- Knob that a gloved hand turns to set speed or time on a laboratory mixer.
- Datum: the panel's face, with the shaft's axis square to it.
- Sits on a 6 mm encoder shaft with a flat, 4.5 mm over the flat. The flat runs from 4.5 to 11.5 mm above the panel, where the shaft ends.
- A 7 mm bush round the shaft stands 1.5 mm out of the panel; a film 0.3 mm thick covers the panel.
- Display windows begin 37 mm from the axis; keep within a 30 mm radius.
- Turns endlessly against a detent of about 10 N mm. Must pull off for service, without tools on the shaft.
- Wiped with 70% ethanol.
- Yearly need: 1,200.

At 1,200 a year a small mould is reasonable, and it gives the grip and the shaft fit in one shot. ABS bears wiping; soaking isn't asked.

The grip tapers from 29 to 27 mm, which suits gloved fingers and is also the draft. A 37 mm skirt covers the shaft hole. The rim runs 1.5 mm above the panel, so it clears the film.

The dial is cored from behind to a 2 mm top, which avoids a thick lump that would sink. A boss with walls of about 1 mm hangs from the top. Its flatted bore has 0.05 mm of play all round at its closed end and widens slightly toward the mouth. Three small ribs reach 0.15 mm inside the shaft's outline: they crush as the dial is pushed on, take up the shaft's tolerance and still let it be pulled off. The boss stops 0.5 mm above the start of the shaft's flat, so the dial seats on the shaft's end.

The part in FreeCAD (millimetres):

```python
"""Dial. Z = 0 is its rim, 1.5 mm above the panel's face; Z points away from the panel."""

import FreeCAD as App
import Part
from FreeCAD import Vector
import math

DOWN = Vector(0, 0, -1)


def ring(r, count, start=0):
    return [(r * math.cos(a := math.radians(start + 360 * k / count)), r * math.sin(a)) for k in range(count)]


DIAL_D = 37
DIAL_SKIRT = 2.5
DIAL_GRIP = 29
DIAL_TOP = 27
DIAL_H = 12
DIAL_WALL = 2
DIAL_LIFT = 1.5
BOSS_WALL, BORE_PLAY, RIB_R, RIB_CRUSH = 1.2, 0.05, 0.5, 0.15  # three crush ribs grip the shaft
SHAFT_D = 6
SHAFT_FLAT = 1.5
SHAFT_STEP = 4.5


def turned(profile):
    """Revolves (radius, height) points about the upright axis."""
    points = [Vector(r, 0, z) for r, z in profile]
    face = Part.Face(Part.makePolygon(points + points[:1]))
    return face.revolve(Vector(0, 0, 0), Vector(0, 0, 1), 360)


def circles_at(shape, *heights):
    return [e for e in shape.Edges if isinstance(e.Curve, Part.Circle)
            and any(abs(e.CenterOfMass.z - z) < 1e-4 for z in heights)]


def flatted(d, flat, z):
    r = d / 2
    y = math.sqrt(r**2 - flat**2)
    low, high = Vector(-flat, -y, z), Vector(-flat, y, z)
    return Part.Wire([Part.Arc(low, Vector(r, 0, z), high).toShape(), Part.LineSegment(high, low).toShape()])


def tapered(d, flat, z0, z1, taper):
    inset = abs(z1 - z0) * math.tan(math.radians(taper))
    return Part.makeLoft([flatted(d, flat, z0), flatted(d - 2 * inset, flat - inset, z1)], True, True)


inner, boss = DIAL_H - DIAL_WALL, SHAFT_STEP - DIAL_LIFT + 0.5
dial = turned([(DIAL_D / 2, 0), (DIAL_D / 2 - 0.05, DIAL_SKIRT - 1), (DIAL_GRIP / 2, DIAL_SKIRT + 1), (DIAL_TOP / 2, DIAL_H), (0, DIAL_H), (0, inner),
               (DIAL_TOP / 2 - DIAL_WALL + 0.2, inner), (DIAL_GRIP / 2 - DIAL_WALL, DIAL_SKIRT - 0.5), (DIAL_D / 2 - 2 * DIAL_WALL, 0)])
dial = dial.makeFillet(1.5, circles_at(dial, DIAL_H, DIAL_SKIRT + 1))
dial = dial.makeFillet(1, circles_at(dial, inner))
dial = dial.fuse(tapered(SHAFT_D + 2 * BOSS_WALL, SHAFT_FLAT + BOSS_WALL, inner, boss, 1)).removeSplitter()
dial = dial.cut(tapered(SHAFT_D + 2 * BORE_PLAY, SHAFT_FLAT + BORE_PLAY, inner, boss, -0.6))
ribs = [Part.makeCylinder(RIB_R, inner - boss - 1, Vector(x, y, inner), DOWN)
        for x, y in ring(SHAFT_D / 2 + RIB_R - RIB_CRUSH, 3, 180)[1:] + [(RIB_CRUSH - RIB_R - SHAFT_FLAT, 0)]]
dial = dial.multiFuse(ribs).removeSplitter()

result = dial
Part.show(result)
```
